Needed: 5 a year of the post that holds a camera head over a hole in a robot's deck. Zero is the deck's top, in the plane of the camera's mounting face; x points to the camera, z up, mm.

- The camera's foot is 38.5 square, centred at z 36. It has four M6 threads, 9 deep, on a 25 circle: top, bottom, left and right.
- The deck and a plate under it are 5 thick together and support the post from x -15 to 0, over 38.5 of width.
- They have 4.5 holes at (-10, ±13) for screws from below and 4.6 holes at (-10, ±5) for locating.
- A cover stands behind, from x -43. The camera's screws are turned from that side.
- A visitor may push down on the camera with 100 N, at x 45.
- It is used indoors and should look black.

The post is a solid slab, 15 mm thick and as wide as the camera's foot, printed in nylon powder and dyed black. At this size hollowing it would save little.

The push bends the slab with 100 x 52.5 = 5,250 N mm. Level with the two side screws, 17.5 mm of full thickness is left beside their counterbores, which gives 8 MPa, low for PA12. The counterbores are 7 mm deep and leave 8 mm under the heads, so an M6 x 16 enters the camera by 8 of its 9 mm and its head stays sunk.

The foot takes two M4 threaded inserts in 5 mm holes, 10 mm deep, because screws straight into nylon would wear when the post is removed. The post tips about its front edge, 10 mm from them, so each insert is pulled with about 225 N. That needs a pull test. Two 4 mm pegs, 5 mm long, pass deck and plate and find the post's place, but they don't keep it square. They have 0.3 mm of play to each side, 5 mm from the middle, and would let it turn by 3.4° either way; the screws, with 0.25 mm at 13 mm, still allow 1.1°. So the post's front is laid flush with the deck's edge at x 0, along a straightedge, before the screws are tightened.

The part in build123d (millimetres):

```python
"""Head post. The read head's foot seats on x = 0: four M6 on a 25 circle."""

import math
from build123d import *

LOW = Align.CENTER, Align.CENTER, Align.MIN
HIGH = Align.CENTER, Align.CENTER, Align.MAX
CLEAR = {3: 3.4, 4: 4.5, 5: 5.5, 6: 6.6}  # clearance holes
LEAD_IN = 0.5
SHEET = 2
DECK_Z = 95
STIFFENER_T = 3
PEG_D = 4
HEAD_H = 49
HEAD_Z = 104
HEAD_FOOT = 38.5
HEAD_FOOT_X = -45
HEAD_FOOT_DOWN = 22
HEAD_CIRCLE = 25
POST_T, POST_SEAT, POST_SCREWS, POST_PEGS = 15, 8, 26, 10
POST_AXIS = HEAD_Z + HEAD_H - HEAD_FOOT_DOWN - DECK_Z
POST_SCREW_X = -55


def facing(at, way, x_dir=None):
    """A place whose z points the given way."""
    return Plane(at, x_dir=x_dir, z_dir=way).location


HEAD_SCREWS = [(HEAD_CIRCLE / 2 * math.cos(k * math.pi / 2), HEAD_CIRCLE / 2 * math.sin(k * math.pi / 2)) for k in range(4)]

with BuildPart() as post:
    Box(POST_T, HEAD_FOOT, POST_AXIS + HEAD_FOOT / 2, align=(Align.MAX, Align.CENTER, Align.MIN))
    fillet(post.edges().filter_by(Axis.X).group_by(Axis.Z)[-1], 2)
    with Locations(*[facing((-POST_T, y, POST_AXIS + z), (-1, 0, 0)) for y, z in HEAD_SCREWS]):
        CounterBoreHole(CLEAR[6] / 2, 5.25, POST_T - POST_SEAT)
    with Locations((POST_SCREW_X - HEAD_FOOT_X, 0)):
        with GridLocations(0, POST_SCREWS, 1, 2):
            Cylinder(2.5, 10, align=LOW, mode=Mode.SUBTRACT)  # heat-set inserts M4
        with GridLocations(0, POST_PEGS, 1, 2):
            Cylinder(PEG_D / 2, SHEET + STIFFENER_T, align=HIGH)
    chamfer(post.edges().group_by(Axis.Z)[0], LEAD_IN)

result = post.part
```
